Four officers stand on a folding deck behind our carrier, 430 mm above the ground. They need a wall in front of them against handgun fire, at least 1.0 m high above the deck, over which they can still see.

Datum: ground level on the centre plane; heights up, widths to each side.
- Posts on the hull take four M20 bolts, at 530 mm and heights 648 and 845. Round spacers, 60 mm across and 110 mm long, are welded to the plate's front face and hold it off the posts.
- A stiffening bar fits the front face, with M12 threads at height 488, in the middle and at 400 mm.
- The deck's hinge lugs join the rear face at 590–610 mm.
- The deck's heels press up under the lower edge, at height 450 and 569–589 mm, with up to 34 kN each.
- Separate ribs ahead of the lugs take the bending.

The riders weigh 480 kg and may stand 860 mm behind the wall. We make 12 a year.

With ribs and a bar to stiffen it, the plate's thickness is set by bullets and not by bending. I choose 8 mm wear steel of 450 HB, flat and laser-cut. It carries no ballistic certificate, so a firing test has to confirm it.

The plate is 1,220 mm square. Its lower edge is at 450 mm, where the heels bear, and its top at 1,670 mm. That is 1,240 mm above the deck: chest cover, with a clear view for a standing rider. The width just takes in the hinge lugs. The upper corners are rounded to 70 mm, since people hold on there.

Each heel presses on 8 × 20 mm of edge: 34,000 / 160 = 210 MPa, which this steel takes without bruising.

The bolts hold the spacers against the posts, 118 mm ahead of the plate's rear face. There the riders' moment is 4.7 kN × 0.98 m = 4.6 kN m. Over 197 mm between the bolt rows that is about 12 kN for each upper bolt, modest for M20. The holes are 22 mm, so a 93 kg plate can be hung without forcing.

The part in build123d (millimetres):

```python
"""Rear shield."""

import math
from build123d import *

SIDES = (-1, 1)  # left, right
CLEAR = {3: 3.4, 6: 6.6, 8: 9, 10: 11, 12: 13.5, 16: 17.5, 20: 22}  # clearance holes, ISO 273
POST_Y = 530
SHIELD_X = 1740
SHIELD_T = 8
SHIELD_Y = 610
SHIELD_Z = (450, 1670)
SHIELD_BOLT_Z = (648, 845)
SHIELD_BAR_BOLTS = [(y, 488) for y in (-400, 0, 400)]


def rounded(corners):
    """A closed outline through corners (u, v), or (u, v, radius) where the corner is rounded."""
    runs = []
    for before, here, after in zip([corners[-1], *corners[:-1]], corners, [*corners[1:], corners[0]]):
        at = Vector(*here[:2])
        back, on = ((Vector(*p[:2]) - at).normalized() for p in (before, after))
        radius, half = (*here, 0)[2], math.radians(back.get_angle(on) / 2)
        cut = radius / math.tan(half)
        runs.append((at + back * cut, at + (back + on).normalized() * (radius / math.sin(half) - radius), at + on * cut))
    edges = []
    for (start, middle, end), (following, _, _) in zip(runs, [*runs[1:], runs[0]]):
        if (end - start).length > 1e-6:
            edges.append(Edge.make_three_point_arc(start, middle, end))
        if (following - end).length > 1e-6:
            edges.append(Edge.make_line(end, following))
    face = Face(Wire(edges))
    return face if face.normal_at().Z > 0 else -face


def holes(d, *centres):
    with Locations(*centres):
        Circle(d / 2, mode=Mode.SUBTRACT)


SHIELD_BOLTS = [(s * POST_Y, z) for s in SIDES for z in SHIELD_BOLT_Z]

with BuildPart() as shield:
    with BuildSketch(Plane.YZ.offset(SHIELD_X)):
        add(rounded([(-SHIELD_Y, SHIELD_Z[0]), (SHIELD_Y, SHIELD_Z[0]), (SHIELD_Y, SHIELD_Z[1], 70), (-SHIELD_Y, SHIELD_Z[1], 70)]))
        holes(CLEAR[20], *SHIELD_BOLTS)
        holes(CLEAR[12], *SHIELD_BAR_BOLTS)
    extrude(amount=SHIELD_T)

result = shield.part
```
